The little finger of a robot hand leans sideways when a link pushes this lever. The lever lies on a flat seat on the finger's knuckle. An M2 thread there marks the pivot, and a straight shoulder 1 mm high runs 2.6 mm above it, 7.3 mm to either side. The shoulder must stop the lever from turning on the knuckle in either direction.

The link's pivot is 8 mm to one side of the finger's, level with it, and is held by an M2 screw. The link runs downward and pushes or pulls with up to 200 N. The lever's outer face must lie 2.5 mm above the seat, level with the slider at the link's other end. Indoors, lightly oiled. 200 a year.

One screw alone would let the lever slip round, so its long edge does the locking. The lever is a straight bar, 5.2 mm wide, with the pivot hole in its middle line. Its upper edge therefore lies 2.6 mm above the pivot, against the shoulder.

When the link pushes up, the arm's side bears on the shoulder. When it pulls down, a tail that reaches 7 mm the other way bears instead.

The outline is laser-cut from 2.5 mm tempered 42CrMo4, which brings the face level with the slider. The pivot hole is 2.2 mm and the link's hole is tapped M2 through the full thickness.

Bending is worst across the pivot hole: 200 N x 8 mm gives about 154 MPa in the plane of the bar, far below the steel's yield of 750. The surface is blackened and oiled.

CAD program (FreeCAD, mm):

```python
"""Short lever."""

import math
import FreeCAD as App
import Part
from FreeCAD import Vector

Z = Vector(0, 0, 1)
LEVERS = {"index": -15.5, "ring": 15.5, "little": 8}
STRIP_T = 2.5
LEVER_R = 2.6
LEVER_TAIL = 6


def polar(centre, r, angle):
    return Vector(centre[0] + r * math.cos(math.radians(angle)), centre[1] + r * math.sin(math.radians(angle)), 0)


def arc(centre, r, start, end):
    return Part.Arc(*[polar(centre, r, a) for a in (start, (start + end) / 2, end)]).toShape()


def line(x0, y0, x1, y1):
    return Part.LineSegment(Vector(x0, y0, 0), Vector(x1, y1, 0)).toShape()


def strip_tap(at):
    return Part.makeCylinder(2 / 2, STRIP_T, Vector(*at, 0))


def strip_hole(at, d=2.2):
    return Part.makeCylinder(d / 2, STRIP_T, Vector(*at, 0))


def lever_holes(arm):
    return [strip_hole((0, 0)), strip_tap((arm, 0))]


arm = LEVERS["little"]

outline = Part.Wire([
    arc((arm, 0), LEVER_R, -90, 90),
    line(arm, LEVER_R, -LEVER_TAIL, LEVER_R),
    arc((-LEVER_TAIL, LEVER_R - 1), 1, 90, 180),
    line(-LEVER_TAIL - 1, LEVER_R - 1, -LEVER_TAIL - 1, 1 - LEVER_R),
    arc((-LEVER_TAIL, 1 - LEVER_R), 1, 180, 270),
    line(-LEVER_TAIL, -LEVER_R, arm, -LEVER_R),
])

p = Part.Face(outline).extrude(Z * STRIP_T)
for hole in lever_holes(arm):
    p = p.cut(hole)

result = p
Part.show(result)
```
